An outdoor lounger cushion has a two-panel cloth cover. This is the panel that the sitter touches.

- The finished cushion is 540 mm wide, 670 mm long and 100 mm thick. Its edges are rounded at 24 mm round the face and at 16 mm round the underside.
- The other panel covers the flat of the underside and both short ends, with the ends' rounded edges. This panel covers all the rest.
- The seams have allowances of 10 mm. Along the underside, this panel's allowances go inside the other panel. At the ends, the other panel's allowances go inside this one, which has none there.
- No seam may cross the area that is sat on.
- It must stand sun, rain and rubbing.
- Every lounger has three such cushions, so 6,000 a year.

Cloth cut flat will wrap a cushion without darts only if it bends one way. So this panel runs crosswise: over the face, down both long sides, round the lower edges and 10 mm further as seam allowance. The face is one unbroken piece, and the seams lie at the ends and underneath.

Laid out flat, the panel is about 750 mm wide: 492 mm of flat face, two 59 mm sides, the four rounded edges and the allowances. Over the face it is 622 mm long, because the ends' rounded edges belong to the other panel.

The material is a 1 mm outdoor cloth. At 6,000 a year, a steel-rule die pays for itself and cuts every panel alike, so the corners match when they're sewn.

The part in CadQuery (millimetres):

```python
"""Face cover. Face and long sides. Its seam allowances lie inside the under cover."""

import cadquery as cq

PAD_W, PAD_L, PAD_T, CLOTH_T = 540, 670, 100, 1
FACE_R, UNDER_R, SEAM_LAP = 24, 16, 10


def pad(side, low, high):
    """The cushion's shape, set in from its sides, its underside and its face."""
    return (
        cq.Workplane("XY")
        .workplane(offset=low)
        .rect(PAD_W - 2 * side, PAD_L - 2 * side)
        .extrude(PAD_T - low - high)
        .faces(">Z")
        .edges()
        .fillet(FACE_R - side)
        .faces("<Z")
        .edges()
        .fillet(UNDER_R - side)
    )


cover = (
    pad(CLOTH_T, 2 * CLOTH_T, CLOTH_T)
    .faces()
    .filter(lambda face: abs(face.Center().y) < 1)
    .each(lambda face: face.thicken(CLOTH_T), combine=False)
    .combine()
    .cut(cq.Workplane("XY").box(PAD_W - 2 * (UNDER_R + SEAM_LAP), PAD_L, UNDER_R))
)

result = cover
```
